- Holds the lower end of an electric lifter that raises a dryer's hood, and closes one end of the sheet pocket in which the lifter stands.
- Datum: the pocket's upper corner at the cabinet wall. The pocket is 130 mm wide and 128 mm high, its sides are 1.9 mm sheet, and its corners are bends of 1.9 mm inside radius.
- Two 3 mm lugs, 56 mm high at the root, are welded to this part's face 78 and 102 mm from the wall, centred 62 mm below the roof. Their pin is 60 mm ahead of that face.
- Behind the face the pocket's side and floor run on for 46 mm.
- The lifter can push with 1,500 N, from 18° above horizontal when shut to 45° when open.
- 400 a year.

With the hood shut, the lifter pushes about 1,430 N straight into the face, between the lugs 90 mm from the wall. Over the 130 mm span this bends it with 1,430 × 90 × 40 / 130 = 39.6 N·m. A flat 3 mm plate would see about 200 MPa, where soft steel starts to yield.

Folding the plate into a channel brings this down to about 15 MPa, as long as the whole section bends as one. The web fills the pocket's 128 mm height and shuts its end. Two 40 mm flanges run back along roof and floor, where they are welded. They also take the twist from the pin's 60 mm reach, but push and twist must first cross the web.

Alone, the web is too weak for that. With the hood open, the lifter pushes 1,060 N into the face and 1,060 N down, which twists the web with 1,060 × 60 = 64 N·m. The flanges are 125 mm apart, so the lower one takes 1,060 / 2 + 64,000 / 125 = 1,040 N, 36 mm below the lugs. With the web taken as hinged there, this bends it with 37 N·m: about 190 MPa if its full width shares the load, and more beside the lugs. So two 3 mm ribs stand behind the web, in line with the lugs, 36 mm deep and welded to the web and both flanges. Even without the web's help they bring this bending down to 37,000 / (2 × 3.04 × 36² / 6), or about 30 MPa.

The lugs, and so the ribs, stand off the pocket's middle. The seat is alike at top and bottom, so the same piece, turned over, fits the lifter on the dryer's other side.

The seat and its ribs are 3.04 mm DC01 steel, laser-cut. The seat is bent twice, the ribs are welded in, and all is powder coated after the last weld. The seat's four corners are notched 3 mm deep to clear the pocket's bends, and the ribs' front corners are cut off by 4 mm to clear the seat's own.

The model, in FreeCAD:

```python
"""Lifter seat.

The origin lies on the face at the roof, midway across the pocket: 65 mm from the cabinet wall.
X points away from that wall, and Y ahead, to the lifter.
Turned over, the seat fits the dryer's other side.
"""

import FreeCAD as App
import Part
from FreeCAD import Vector

PLATE = 3.04
SIDES = (-1, 1)  # left, right
SEAT_W = 130
SEAT_H = 128
SEAT_FLANGE = 40
RIB_X = (13, 37)  # in line with the lugs, 78 and 102 mm from the wall
RIB_DEEP = 36
RIB_CORNER = 4  # clears the seat's own bends


def front_edges(box):
    """The two edges along X on the box's +Y face."""
    front = max(v.Y for v in box.Vertexes)
    return [
        e
        for e in box.Edges
        if all(abs(v.Y - front) < 1e-6 for v in e.Vertexes)
        and abs(e.Vertexes[0].X - e.Vertexes[1].X) > 1e-6
    ]


# Bent sheet: each inside radius is PLATE
inside = Part.makeBox(
    SEAT_W,
    SEAT_FLANGE - PLATE,
    SEAT_H - 2 * PLATE,
    Vector(-SEAT_W / 2, -SEAT_FLANGE, -SEAT_H + PLATE),
)
inside = inside.makeFillet(PLATE, front_edges(inside))
seat = Part.makeBox(
    SEAT_W, SEAT_FLANGE, SEAT_H, Vector(-SEAT_W / 2, -SEAT_FLANGE, -SEAT_H)
)
seat = seat.makeFillet(2 * PLATE, front_edges(seat)).cut(inside)

# The ribs lead the lugs' load from the web into both flanges
rib = Part.makeBox(
    PLATE,
    RIB_DEEP,
    SEAT_H - 2 * PLATE,
    Vector(-PLATE / 2, -PLATE - RIB_DEEP, -SEAT_H + PLATE),
)
rib = rib.makeChamfer(RIB_CORNER, front_edges(rib))
for x in RIB_X:
    seat = seat.fuse(rib.translated(Vector(x, 0, 0)))

# clears the pocket's bends
for s in SIDES:
    for z in (0, -SEAT_H):
        notch = Part.makeBox(
            6, 100, 6 * PLATE, Vector(s * SEAT_W / 2 - 3, -50, z - 3 * PLATE)
        )
        seat = seat.cut(notch)

result = seat.removeSplitter()
Part.show(result)
```
